- Turns a valve's rotor seal by hand, presses it on with 2.4 to 3 kN, and lets a syringe needle through.
- Datum: the face on which 20 × 10.2 mm disc springs push; + is toward the knob.
- Ahead: a thrust bearing of 10 mm bore, a bush of 10 mm bore from +14.3 to +22.3, and a knob of 10 mm bore with two M4 cone-point screws at +30.7, 75° and 165°.
- Behind: a bearing ring of 18 mm bore from −5 to −6.5; a PTFE lip seal from −6.5 to −9, which touches the 18 mm journal only from −7 to −7.7 and keeps solvent from the bearings; the rotor seal's seat at −8, on four 2.5 mm pins at radius 5.7 mm, 15°, 120°, 195° and 285°.
- A 2.5 × 10 mm stop pin at −2.6, 240°, reaches radius 14.5 mm. Surrounding bore 23 mm.
- Needle line at radius 2.5 mm, 300°: a 1.6 mm tube, and in front a guide with ribs over 3.38 mm. The guide's head is at +36.3 and must go in 0.8 mm more.
- Torque 6 N m. Solvent at the rear. 3,000 a year.

One piece carries thrust, torque and the needle line, so its diameters must be true to each other. It is turned from 316 stainless with both journals in one chucking, then milled and drilled.

- The front is 9.96 mm, for 0.04 mm clearance in the bush. It ends at +35.5, which leaves the guide its 0.8 mm.
- The head is 21 mm across, to carry the 20 mm springs inside the 23 mm bore. At 4.5 mm thick it stays 0.5 mm off the bearing ring, so the thrust goes to the seal.
- The rear journal is 17.96 mm.
- The needle line starts as a 3.3 mm hole, 25 mm deep, which squeezes the guide's ribs. Only the last 18.5 mm needs the slender 1.7 mm drill.
- That hole leaves 0.8 mm of wall, so both flats are on the other side of the shaft. Cone dimples in them draw the knob to its place.
- Pin holes are 2.48 mm, for a press fit.

The part in CadQuery (millimetres):

```python
"""Shaft. z = 0 is its front end, with + toward the knob; the brief's datum, the springs' face, is at z = -35.5."""

from math import cos, radians, sin
import cadquery as cq

STROKE = 60
EDGE = 0.3
BODY_L = 21
STOP_RING_L = 8
STATOR_RING_L = 13.5
PIN_D = 2.5
PIN_ROOM = 0.5  # left unreamed under a pressed pin, which stops on that step
WINDOW_ANGLE = 210
RUN = 0.04
TIGHT = 0.02
SHAFT_D, SHAFT_L = 10, 35.5
HEAD_D, HEAD_L, JOURNAL_D, JOURNAL_L = 21, 4.5, 18, 3.5
FLAT_ANGLES, FLAT_R, FLAT_L, DIMPLE_D = (75, 165), 4.2, 9.5, 3
ROTOR_PIN_D = 2.5
ROTOR_PIN_FOOT = 4.5
ROTOR_PIN_AT = 2.6
ROTOR_PIN_ANGLE = WINDOW_ANGLE + STROKE / 2
SEAL_PIN_ANGLES = (15, 120, 195, 285)
SEAL_PIN_R = 5.7
SEAL_PIN_SEAT = 3.5
ROTOR_L = 3
CERAMIC_L = 3
BACKING_L = 2
NEEDLE_ANGLE = 300
GUIDE_HOLE_D, GUIDE_HOLE_DEPTH = 3.3, 25
NEEDLE_TUBE_HOLE_D = 1.7
PORT_R = 2.5
NOSE_L = 6.5
KNOB_FRONT = 30
SET_SCREW_AT = 19.3
Z_STOP_RING = -BODY_L
Z_STATOR_RING = Z_STOP_RING - STOP_RING_L
Z_STATOR = Z_STATOR_RING - STATOR_RING_L
Z_LAND = Z_STATOR + NOSE_L
Z_SEAL = Z_LAND + BACKING_L + CERAMIC_L
Z_HEAD_FACE = Z_SEAL + ROTOR_L
Z_HEAD = Z_HEAD_FACE + JOURNAL_L + HEAD_L
DIMPLE_AT = Z_HEAD + SHAFT_L - KNOB_FRONT + SET_SCREW_AT
SHAFT_END = SHAFT_L + HEAD_L + JOURNAL_L


def polar(radius, angle):
    return radius * cos(radians(angle)), radius * sin(radians(angle))


def around(radius, angles):
    return [polar(radius, angle) for angle in angles]


def radial(radius, angle, z):
    """A plane whose normal points away from the valve's axis."""
    return cq.Plane(
        origin=(*polar(radius, angle), z),
        xDir=(0, 0, -1),
        normal=(*polar(1, angle), 0),
    )


NEEDLE = polar(PORT_R, NEEDLE_ANGLE)

shaft = (
    cq.Workplane("XY")
    .circle((SHAFT_D - RUN) / 2)
    .extrude(-SHAFT_L)
    .union(cq.Workplane("XY", origin=(0, 0, -SHAFT_L)).circle(HEAD_D / 2).extrude(-HEAD_L))
    .union(
        cq.Workplane("XY", origin=(0, 0, -SHAFT_L))
        .circle((JOURNAL_D - RUN) / 2)
        .extrude(-(HEAD_L + JOURNAL_L))
    )
    .faces("<Z or >Z")
    .edges()
    .chamfer(EDGE)
)

for angle in FLAT_ANGLES:
    flat = cq.Workplane(radial(FLAT_R, angle, 0)).rect(2 * FLAT_L, SHAFT_D).extrude(SHAFT_D)
    shaft = shaft.cut(flat)

for angle in FLAT_ANGLES:  # the set screws' points draw the knob to its place
    tip = radial(FLAT_R - DIMPLE_D / 2, angle, -DIMPLE_AT)
    dimple = cq.Solid.makeCone(0, DIMPLE_D / 2, DIMPLE_D / 2, pnt=tip.origin, dir=tip.zDir)
    shaft = shaft.cut(cq.Workplane(obj=dimple))

shaft = (
    shaft.copyWorkplane(cq.Workplane("XY"))
    .pushPoints([NEEDLE])
    .cboreHole(NEEDLE_TUBE_HOLE_D, GUIDE_HOLE_D, GUIDE_HOLE_DEPTH)
)

seal_pins = (
    cq.Workplane("XY", origin=(0, 0, -SHAFT_END))
    .pushPoints(around(SEAL_PIN_R, SEAL_PIN_ANGLES))
    .circle((PIN_D - TIGHT) / 2)
    .extrude(SEAL_PIN_SEAT + PIN_ROOM)
)
rotor_pin = (
    cq.Workplane(radial(ROTOR_PIN_FOOT - PIN_ROOM, ROTOR_PIN_ANGLE, -SHAFT_L - ROTOR_PIN_AT))
    .circle((ROTOR_PIN_D - TIGHT) / 2)
    .extrude(HEAD_D)
)

result = shaft.cut(seal_pins).cut(rotor_pin)
```
